Near its tail, our chip conveyor's belt climbs under a short ramp. We need a lip there, one a side, that keeps chips out of the side chains. That makes 600 a year.

Origin: the foot of the ramp, on its top face; x toward the tail, z up, y from the belt's centreline. The ramp strip rises at 14° for 115.9 mm to the tail cap, and its inner edge is at y = 94. At x = 0 a skirt's lip ends, lying between y = 91 and 94 and reaching down to z = -12.

The belt's pins follow radius 203 about (-5.3, 175) up to a slope of 18°, then run straight to radius 39 about (128.4, -36). Wings stand 19 mm above the pins, with inner faces at y = 97. Cleat tabs cross below the lip, up to 10.6 mm above the pins. The belt can lift 1.8 mm and shift 1.4 mm sideways.

Only chips and coolant load it.

Ramp and belt climb at different angles, so a strip of constant depth leaves too little room: at the best depth, 13.5 mm, it would lap the wings by only 0.6 mm on the way up and clear the lifted cleat tabs by only 1 mm at its ends. I therefore let the lower edge follow the belt: an arc of radius 187, concentric with the pins' bend, then a line to the tail. It stays 16 mm above the pins all the way.

That height laps 3 mm down inside the 19 mm wings, so a chip has no straight way into the chain. It can't go much lower: with the belt lifted 1.8 mm, the cleat tabs pass about 3 mm under it. Sideways there are 3 mm to the wings, of which the belt's shift uses 1.4.

The upper edge is straight and lies along the ramp strip. The lip is about 12 mm deep at the foot, where it meets the skirt's lip, up to 16 mm in between and 11 mm at the tail.

It is flat 3 mm S235, in line with the skirt. Laser cutting gives the curved edge without a tool, and a flat piece serves both sides. It is tumbled, welded in and painted.

The part in CadQuery (millimetres):

```python
"""Ramp lip. Carries the skirt's lip on up the ramp at the same height over the belt, so that chips stay out of the chain.

Drawn about the middle of its thickness: y = 0 here lies 92.5 from the belt's centreline.
"""

from math import atan2, cos, degrees, radians, sin
import cadquery as cq

WALL = 3
DEPTH = 102
INCLINE = 60
INTAKE_Z, HEAD_FLOOR = 104, 737  # undersides of the two level runs
CURVE_R = 175  # inside radius of the neck (upper curve) and the knee (lower curve)
NECK_X, TAIL_X, TAIL_R, RAMP = 403, 2450, 66, 14
RISER_SKIRT = 12
CARRY_H = 74
RETURN_H = 27
RISE = 18  # the belt climbs to the tail more steeply than the casing, and so keeps clear of the ramp's foot
OUTER_R = CURVE_R + DEPTH
INTAKE_TOP = INTAKE_Z + DEPTH
INCLINE_L = (HEAD_FLOOR - INTAKE_Z - (CURVE_R + OUTER_R) * (1 - cos(radians(INCLINE)))) / sin(radians(INCLINE))
KNEE = (NECK_X + (CURVE_R + OUTER_R) * sin(radians(INCLINE)) + INCLINE_L * cos(radians(INCLINE)), INTAKE_Z + OUTER_R)
TAIL = (TAIL_X, INTAKE_Z + TAIL_R)
INTAKE_L = TAIL_X - KNEE[0]
RAMP_L = (TAIL_R * (1 + cos(radians(RAMP))) - DEPTH) / sin(radians(RAMP))
RAMP_X = TAIL_X - TAIL_R * sin(radians(RAMP)) - RAMP_L * cos(radians(RAMP))
WHEEL_R = TAIL_R - RETURN_H  # of the pin axes round the tail
HOLLOW_R = OUTER_R - CARRY_H
RISE_L = (TAIL_R + WHEEL_R * cos(radians(RISE)) - CARRY_H - HOLLOW_R * (1 - cos(radians(RISE)))) / sin(radians(RISE))
LEVEL_L = INTAKE_L - (WHEEL_R + HOLLOW_R) * sin(radians(RISE)) - RISE_L * cos(radians(RISE))


def toward(point, heading, length):
    return point[0] + length * cos(radians(heading)), point[1] + length * sin(radians(heading))


def bearing(a, b):
    return degrees(atan2(b[1] - a[1], b[0] - a[0]))


def elevation(origin=(0, 0), y=0):
    """A workplane for sketching in the machine's x and z, for a piece whose own origin lies there. It faces -y."""
    return cq.Workplane("XZ", origin=(-origin[0], y, -origin[1]))


over, foot, hollow = DEPTH - RISER_SKIRT - CARRY_H, (RAMP_X, INTAKE_TOP), (KNEE[0] + LEVEL_L, KNEE[1])
start, end = bearing(hollow, foot), RISE - 90
lip = (
    elevation(foot)
    .moveTo(*toward(hollow, start, HOLLOW_R - over))
    .threePointArc(toward(hollow, (start + end) / 2, HOLLOW_R - over), toward(hollow, end, HOLLOW_R - over))
    .lineTo(*toward(TAIL, 90 + RAMP, WHEEL_R + over))
    .lineTo(*toward(TAIL, 90 + RAMP, TAIL_R))
    .lineTo(*foot)
    .close()
    .extrude(WALL / 2, both=True)
)

result = lip
```
